At each front corner of the rover's lifting frame, five 25 mm square tubes meet with their front faces flush. Join them on that face.

Datum: the middle of the short tie between the two posts. Post centres are at -32.5 (inner) and +32.5 mm (outer). The top beam's centre is 133 mm up; it rests on the inner post and butts against the outer. The middle beam runs inward at datum height from -45 mm. The 4 mm rivet holes in the tubes are: both posts at 0, 24.5, 44.5, 64.5, 84.5 and 104.5 mm up, and the outer one at 133; the top beam at -32.5, -12 and +8; the tie at ±9; the middle beam at -60, -85 and -110.

Driving puts 14 N m on the corner about the tie's axis. A second plate on the rear face shares it. Two a year, one per side.

The tie itself would hardly feel the twist: 14 N m puts about 8 MPa of shear in its 1.5 mm wall. But its ends only butt against the posts, so without plates nothing passes the twist on. With a plate on each face, their middles 27 mm apart, 14 N m turns into about 520 N of shear in each plate, and tie, posts and top beam work together as a closed box.

I cut it from 2 mm 5052-H32 by laser and tumble it. It is one piece round all five tubes, 165 mm wide and 158 mm high, with a 25 mm arm along the middle beam. Separate corner plates would leave the long post sides free to slide. The opening, 40 x 108 mm, lies exactly where there is no tube behind, so it takes weight and no rivet. Its corners have a 4 mm radius.

All 21 rivet holes sit on the tubes' centre lines. The plate is flat and has no front or back, so turning it over gives the other side of the rover.

The part in CadQuery (millimetres):

```python
"""Front portal gusset."""

import cadquery as cq

TUBE = 25
HALF = TUBE / 2
SHEET = 2
RIVET = 4.1
FRAME_Y = 122.5
LIFT_POST_Y = 187.5
FRAME_IN, FRAME_OUT = FRAME_Y - HALF, FRAME_Y + HALF
LIFT_IN, LIFT_OUT = LIFT_POST_Y - HALF, LIFT_POST_Y + HALF
MID_Z = 542.5
TOP_Z = 650.5
CROSS_Z = TOP_Z + TUBE
PORTAL_TOP_RIVETS, TIE_RIVETS, ARM_RIVETS = (FRAME_Y, 143, 163), (146, 164), (45, 70, 95)
PORTAL_ROW = range(567, 648, 20)


def blank(points, t, r):
    """A plate of t about z = 0, its corners rounded by r."""
    return cq.Workplane("XY").polyline(points).close().extrude(t / 2, both=True).edges("|Z").fillet(r)


def portal_points(points):
    """Points (y, z) of a portal, from the middle of its tie."""
    return [(y - (FRAME_OUT + LIFT_IN) / 2, z - MID_Z) for y, z in points]


PORTAL_RIVETS = portal_points([*((y, CROSS_Z) for y in (*PORTAL_TOP_RIVETS, LIFT_POST_Y)), *((y, MID_Z) for y in (FRAME_Y, *TIE_RIVETS, LIFT_POST_Y))])
PORTAL_ARM_RIVETS = portal_points((y, MID_Z) for y in ARM_RIVETS)
POST_RIVETS = portal_points((y, z) for y in (FRAME_Y, LIFT_POST_Y) for z in PORTAL_ROW)

low, sill, lintel, top = MID_Z - HALF, MID_Z + HALF, CROSS_Z - HALF, CROSS_Z + HALF
corner = [(FRAME_IN, sill), (35, sill), (35, low)]

plate = blank(portal_points([(LIFT_OUT, low), (LIFT_OUT, top), (FRAME_IN, top), *corner]), SHEET, 3)
window = blank(portal_points([(FRAME_OUT, sill), (LIFT_IN, sill), (LIFT_IN, lintel), (FRAME_OUT, lintel)]), 2 * SHEET, 4)
rivets = (
    cq.Workplane("XY")
    .pushPoints(PORTAL_RIVETS + PORTAL_ARM_RIVETS + POST_RIVETS)
    .circle(RIVET / 2)
    .extrude(SHEET, both=True)
)

result = plate.cut(window).cut(rivets)
```
